This is the last and slowest wheel in a telescope mount's belt drive, so any runout goes straight to the sky. Two go in each mount, 120 a year.

- Belt: 3 mm pitch 3GT, 20 mm wide, round 58 teeth.
- Seat: 42 mm stainless shaft with a 44 mm shoulder below it. The belt's middle is 8.9 mm above the shoulder.
- Key: 5 mm wide and 12 mm long with round ends, standing 2 mm out of the shaft.
- Room: from 2.1 mm below the shoulder, where the next pulley passes under the rim, to 19.5 mm above it, in a case 58 mm wide inside.
- Torque: 6 N m in use, 12 N m if the motor stalls.
- Cool, damp air; the wheel turns at most once a day when tracking.

Runout matters most: 0.01 mm off centre at the 27.7 mm pitch radius is 74 arcsec, though spread over a whole day. The wheel is therefore turned, bored, hobbed and finished at its tips on the same bar before it is parted off. Aluminium 6061-T6 cuts cleanly and does not swell in damp air.

The face is 20.4 mm wide for the 20 mm belt. The tips are 54.6 mm across, and with the belt on there is 0.4 mm left to each wall.

The bore is 41.98 mm, 0.02 mm under the shaft, which centres the wheel without play. Warmed to 80 °C for assembly, the wheel opens by 0.06 mm and slides on. The grip varies with the tolerances of both parts, so it is not trusted for torque and the key carries it. At 12 N m the key sees about 570 N on 14 mm² of straight flank, or 41 MPa. Over the keyway, 2.7 mm remains below the teeth.

PA6-GF30 would save about 23 g a wheel, but in damp air it swells by about 0.3%. Even a bore 0.08 mm under the shaft would then open by 0.13 mm and leave 0.05 mm of play, so the wheel could sit 0.025 mm off centre, or 186 arcsec. Aluminium moves only with temperature: from 20 to 40 °C it outgrows the stainless shaft by 0.005 mm, and 0.015 mm of grip remains.

A shallow 44.4 mm recess lets the wheel reach 1.3 mm below the shoulder's top.

The model, in build123d:

```python
"""Output wheel. z counts from the arm's underside; the shoulder's top is at z = 21."""

import math
from collections import namedtuple
from build123d import *

LEAD = 0.4
ARM_H = 50
Form = namedtuple("Form", "pitch over back groove tooth")
GT3 = Form(3, 0.381, 0.889, (1.04, 1.2, 0.58), ((0.92, 0), (0.4, 1.1)))
Stage = namedtuple("Stage", "form wheel pinion belt width z face")
LAST = Stage(GT3, 58, 18, 69, 20, 19.7, 20.4)  # pulls 217 N at 6 N m; works at 400 N
OUTPUT_SEAT = 42
OUTPUT_SHOULDER = 44
OUTPUT_Z = 21
OUTPUT_GRIP = 0.02  # aluminium on stainless; it centres the wheel, and the key drives it
KEY_W = 5
KEY_HIGH = 2.3
DOWN = (Align.CENTER, Align.CENTER, Align.MAX)
CUT = Mode.SUBTRACT


def pitch_r(form, teeth):
    return form.pitch * teeth / (2 * math.pi)


def tip_r(form, teeth):
    return round(pitch_r(form, teeth) - form.over, 2)


def drill(d, depth):
    Cylinder(d / 2, depth, align=DOWN, mode=CUT)


def seat(d, depth):
    """A bore with its lead-in."""
    drill(d, depth)
    Cone(d / 2, d / 2 + LEAD, LEAD, align=DOWN, mode=CUT)


def facing(normal, *points):
    """Locations on a face that looks along normal."""
    return Locations(*[Plane(origin=p, z_dir=normal).location for p in points])


def under(z, points):
    return facing((0, 0, -1), *[(x, y, z) for x, y in points])


def rounded(corners):
    """A face through corners (x, y) or (x, y, radius)."""
    with BuildSketch() as shape:
        Polygon(*[c[:2] for c in corners], align=None)
        for x, y, radius in (c for c in corners if len(c) == 3):
            fillet(shape.vertices().sort_by_distance((x, y, 0))[0], radius)
    face = shape.sketch.face()
    return face if face.normal_at().Z > 0 else -face


def toothed(form, teeth, z, face):
    """A pulley's rim and all within it, up from z; a groove lies on +x."""
    r, (mouth, depth, root) = tip_r(form, teeth), form.groove
    groove = rounded([(0, mouth), (-depth, root), (-depth, -root), (0, -mouth), (1, 0)])
    with BuildSketch(Plane.XY.offset(z)) as rim:
        Circle(r)
        with PolarLocations(r, teeth):
            add(groove, mode=CUT)
    extrude(rim.sketch, amount=face)


def hub_keyway(d):
    Box(d / 2 + KEY_HIGH, KEY_W, 4 * ARM_H, align=(Align.MIN, Align.CENTER, Align.CENTER), mode=CUT)


with BuildPart() as wheel:
    toothed(LAST.form, LAST.wheel, LAST.z, LAST.face)
    with under(LAST.z, [(0, 0)]):
        drill(OUTPUT_SHOULDER + 0.4, OUTPUT_Z - LAST.z)
    with under(OUTPUT_Z, [(0, 0)]):
        seat(OUTPUT_SEAT - OUTPUT_GRIP, LAST.face)
    hub_keyway(OUTPUT_SEAT)

result = wheel.part
```
